A robot's tool shaft runs through two nuts, one above the other. This part carries the upper one, which lifts the shaft. Datum: shaft axis and the top of the arm frame, z = 0, with x pointing away from the elbow.
- Frame: M4 threads at (−33, ±38) and (36.5, 0); two 4 mm dowels at (0, ±36), standing 8 mm proud.
- Nut bearing, from above: pilot 47.99 mm, reaching 7 mm below a 64 mm flange, which is 6 mm thick with four holes for M4 on a 56 mm circle at 45°.
- The upper nut must share the lower nut's axis, which the dowels give.
- Lift force 400 N at peak, either way.
- Room: radius 41 mm ahead of the axis; behind it, x −47 and y ±41 beside the axis, widening evenly to ±45 at x −33.
- 1,200 a year.

What matters here is position. Plain 4.5 mm screw holes would let the plate shift by 0.25 mm, and the shaft would bind between its nuts. The two dowels therefore locate it, and three M4 screws only hold it down. The front one takes the most at peak: 400 × 33 / 69.5 = 190 N.

The plate is 12 mm of 6061. That is deep enough for the bearing's 7 mm pilot and gives its M4 screws full threads. The 48 mm bore and the dowel holes, reamed to 4.02 mm, are cut in one set-up, so their relation doesn't depend on reclamping.

The outline follows the room: a 40.5 mm radius in front and a straight rear edge with rounded corners round the two rear screws. The front screw's head just fits between the bearing's flange, at 32 mm radius, and the plate's edge.

Milling from flat bar suits this prismatic shape.

CAD program (build123d, mm):

```python
"""Nut plate."""

import math
from typing import NamedTuple
from build123d import *

LINK_2 = 235
LEAD_IN = 0.5
COARSE = {3: 0.5, 4: 0.7, 5: 0.8, 6: 1.0, 8: 1.25}
CLEAR = {3: 3.4, 4: 4.5, 5: 5.5, 6: 6.6, 8: 9}


class Holes(NamedTuple):
    """Holes of one size that enter a face. kind: plain, flat (counterbore), ream or tap (through), blind ream or blind tap."""
    face: Plane
    spots: list
    d: float
    depth: float
    kind: str = "plain"

    @property
    def drilled(self):
        return self.depth + {"blind tap": 3 * COARSE.get(self.d, 0), "blind ream": 1}.get(self.kind, 0)

    @property
    def core(self):
        """The size of the drill."""
        return round(self.d - COARSE[self.d], 2) if "tap" in self.kind else round(self.d - 0.2, 1) if "ream" in self.kind else self.d

    def seats(self, grip=0):
        """Where the screws' heads bear, with that much clamped under them."""
        return [self.face.location * Pos(x, y, grip) for x, y in self.spots]


def top(z):
    return Plane.XY.offset(z)


def polar(d, angles, x=0):
    return [(x + d / 2 * math.cos(math.radians(a)), d / 2 * math.sin(math.radians(a))) for a in angles]


def circle_of(d, count, start=45, x=0):
    return polar(d, [start + 360 * k / count for k in range(count)], x)


def pairs(*spots):
    return [(x, way * y) for x, y in spots for way in (1, -1)]


NUT_PADS, DOWEL_PADS = [*pairs((202, 38)), (LINK_2 + 36.5, 0)], pairs((LINK_2, 36))
DOWEL = (4, 16)  # diameter and length; two set the upper nut on the lower nut's axis
NUT_PLATE_T = 12
NUT_PLATE_R = 40.5
SCREW_PILOT = 48
NUT_PLATE_HOLES = Holes(top(NUT_PLATE_T), [(x - LINK_2, y) for x, y in NUT_PADS], CLEAR[4], NUT_PLATE_T)
NUT_PLATE_DOWELS = Holes(top(NUT_PLATE_T), [(x - LINK_2, y) for x, y in DOWEL_PADS], DOWEL[0] + 0.02, NUT_PLATE_T, "ream")
SCREW_TAPS = Holes(top(NUT_PLATE_T), circle_of(56, 4), 4, NUT_PLATE_T, "tap")


def half_section(outside, inside=()):
    """The half section of a turned piece from (diameter, z) along its outside and its bore."""
    inside = inside or [(0, outside[0][1]), (0, outside[-1][1])]
    with BuildSketch(Plane.XZ) as section:
        Polygon(*[(d / 2, z) for d, z in [*outside, *reversed(inside)]], align=None)
    return section.sketch


def discs(plane, spots, d):
    with BuildSketch(plane) as sketch:
        with Locations(*spots):
            Circle(d / 2)
    return sketch.sketch


def seat(d, mouth, floor, x=0):
    """A bored seat with a lead-in at its mouth."""
    way = math.copysign(LEAD_IN, floor - mouth)
    revolve(Pos(x, 0) * half_section([(d + 2 * LEAD_IN, mouth), (d, mouth + way), (d, floor)]), Axis((x, 0, 0), (0, 0, 1)), mode=Mode.SUBTRACT)


def drill(*sets):
    for holes in sets:
        extrude(discs(holes.face, holes.spots, holes.d), -holes.depth, mode=Mode.SUBTRACT)
        if "blind" in holes.kind:
            extrude(discs(holes.face, holes.spots, holes.core), -holes.drilled, mode=Mode.SUBTRACT)


def nut_plate_plan():
    (x, y), r = NUT_PLATE_HOLES.spots[0], 5.2
    with BuildSketch() as plan:
        with BuildLine():
            ThreePointArc((0, -NUT_PLATE_R), (NUT_PLATE_R, 0), (0, NUT_PLATE_R))
            Polyline((0, NUT_PLATE_R), (x - r, y + r), (x - r, -y - r), (0, -NUT_PLATE_R))
        make_face()
        fillet(plan.vertices().group_by(Axis.X)[0], 5)
    return plan.sketch


with BuildPart() as plate:
    extrude(nut_plate_plan(), NUT_PLATE_T)
    seat(SCREW_PILOT, NUT_PLATE_T, 0)
    drill(NUT_PLATE_HOLES, NUT_PLATE_DOWELS, SCREW_TAPS)

result = plate.part
```
